The upper end of a microphone's drum needs a cover that also carries the power button, 200,000 a year. From the drum's axis and mid-height, it sits on a deck 28.25 mm up, which falls by 0.6° to front and back, round a 33.5 mm threaded neck, and a collar with a 37.6 mm underside clamps it 30.75 mm up; the side covers end at 26.65 mm with 37.5 mm radius, the panel's ribs reach 27.75 mm up at 35.8 mm radius, and the deck has a 4.2 mm wide notch at the back from 33.8 mm radius outward and is cut away at the front, 47.6 mm wide from 18.5 mm forward, to make room for the button and its arm. The 8.4 mm button stands 26 mm forward, pressed with about 2 N, on a 1 mm thick arm whose 2.2 mm eye is 15 mm to the right, and a white ring 1 mm thick, 69.4 mm outside and 36.8 mm inside, with a 12.4 mm hole round the button, lies flush on top.

This is a visible cover under light load, so ABS, injection moulded, metallised and lacquered blue, does the work of a metal disc for less. It is parted at the rim's edge and gated there at the back.

The disc is 2.5 mm thick, and the white ring's recess takes 1 mm of that. A hub left standing round the 34 mm bore meets the collar, so the clamping force passes through solid plastic. Out to 20 mm radius the underside follows the deck's slope and bears on it; a flat face would touch only along a line.

A rim 1.5 mm thick hangs down over the panel's ribs and stops 0.1 mm above the side covers. A 4 mm lug enters the notch, so tightening the collar cannot turn the cap.

The button's hole is 8.8 mm, 0.2 mm clear all round. A 2 mm peg under the cap passes through the arm's eye and is heat-staked to a 3.2 mm head.

CAD program (FreeCAD, mm):

```python
"""Top cap."""

import FreeCAD as App
import Part
from FreeCAD import Vector
from math import radians, tan

PLAY = 0.2  # running play between mouldings
SEAM = 0.1  # gap at joints that show
DRAFT = 0.6
SLOPE = tan(radians(DRAFT))
DRUM_R = 37.5
LIP_Z, LIP_R = 26.75, 36  # the rim's lower edge and inner radius
DECK_Z = 28.25  # the deck on which the cap sits
TOP_Z = 30.75
TOP_ROUND = 2.4
INLAY_R, INLAY_T = 34.7, 1
HUB_R = 18.2
SEAT_R = 20  # so far out, the cap's inside follows the slope of the deck and bears on it
LUG_W, LUG_L = 4, 2  # keys the cap to the deck's notch
WEB_T = 1
PEG_D = 2
PEG_HEAD_D = 3.2
PEG_HEAD_H = 0.8
POWER_Y, POWER_D, BEZEL_D = -26, 8.4, 12
POWER_PEG_X = 15  # the button's arm is staked under the top cap
NECK_THREAD = 34


def peg(staked):
    """The head of a heat stake, or the length of peg that it is formed from."""
    d = PEG_HEAD_D if staked else PEG_D
    h = PEG_HEAD_H * (PEG_HEAD_D / d) ** 2
    return Part.makeCylinder(d / 2, h, Vector(0, 0, -h))


def cap(height, edge, bore):
    """A rimmed disc with its seat and lug, mouth down."""
    shoulder = Vector(DRUM_R, 0, height - edge)
    crown = Vector(DRUM_R - edge, 0, height)
    middle = Vector(DRUM_R - edge, 0, height - edge) + Vector(1, 0, 1).normalize() * edge
    lower = Part.makePolygon([
        Vector(0, 0, height),
        Vector(0, 0, DECK_Z),
        Vector(LIP_R, 0, DECK_Z),
        Vector(LIP_R, 0, LIP_Z),
        Vector(DRUM_R, 0, LIP_Z),
        shoulder,
    ])
    rounding = Part.Arc(shoulder, middle, crown).toShape()
    upper = Part.makeLine(crown, Vector(0, 0, height))
    profile = Part.Face(Part.Wire(lower.Edges + [rounding, upper]))
    disc = profile.revolve(Vector(0, 0, 0), Vector(0, 0, 1), 360)

    wedge = Part.Face(Part.makePolygon([
        Vector(-LIP_R, -LIP_R, DECK_Z - LIP_R * SLOPE),
        Vector(-LIP_R, 0, DECK_Z),
        Vector(-LIP_R, LIP_R, DECK_Z - LIP_R * SLOPE),
        Vector(-LIP_R, 0, DECK_Z + 1),
        Vector(-LIP_R, -LIP_R, DECK_Z - LIP_R * SLOPE),
    ])).extrude(Vector(2 * LIP_R, 0, 0))
    seat = wedge.common(Part.makeCylinder(SEAT_R, 2 * TOP_Z))

    lug = Part.makeBox(
        LUG_W, LUG_L + PLAY, DECK_Z - LIP_Z, Vector(-LUG_W / 2, LIP_R - LUG_L, LIP_Z + SEAM)
    )
    return disc.fuse(seat).fuse(lug).cut(Part.makeCylinder(bore / 2, 2 * TOP_Z))


def inlay(grow=0):
    base = Vector(0, 0, TOP_Z - INLAY_T)
    ring = Part.makeCylinder(INLAY_R + grow, INLAY_T, base)
    hub = Part.makeCylinder(HUB_R + PLAY - grow, INLAY_T, base)
    bezel = Part.makeCylinder(BEZEL_D / 2 + PLAY - grow, INLAY_T, base + Vector(0, POWER_Y, 0))
    return ring.cut(hub).cut(bezel)


staked = True

power_hole = Part.makeCylinder(POWER_D / 2 + PLAY, TOP_Z - LIP_Z, Vector(0, POWER_Y, LIP_Z))
sink_r = POWER_D / 2 + 0.9
countersink = Part.makeCone(
    sink_r, 0, sink_r / tan(radians(120 / 2)), Vector(0, POWER_Y, TOP_Z), Vector(0, 0, -1)
)
top = cap(TOP_Z, TOP_ROUND, NECK_THREAD).cut(inlay(PLAY)).cut(power_hole).cut(countersink)

power_peg = Part.makeCylinder(PEG_D / 2, WEB_T).fuse(peg(staked))

result = top.fuse(power_peg.translated(Vector(POWER_PEG_X, POWER_Y, DECK_Z - WEB_T)))
Part.show(result)
```
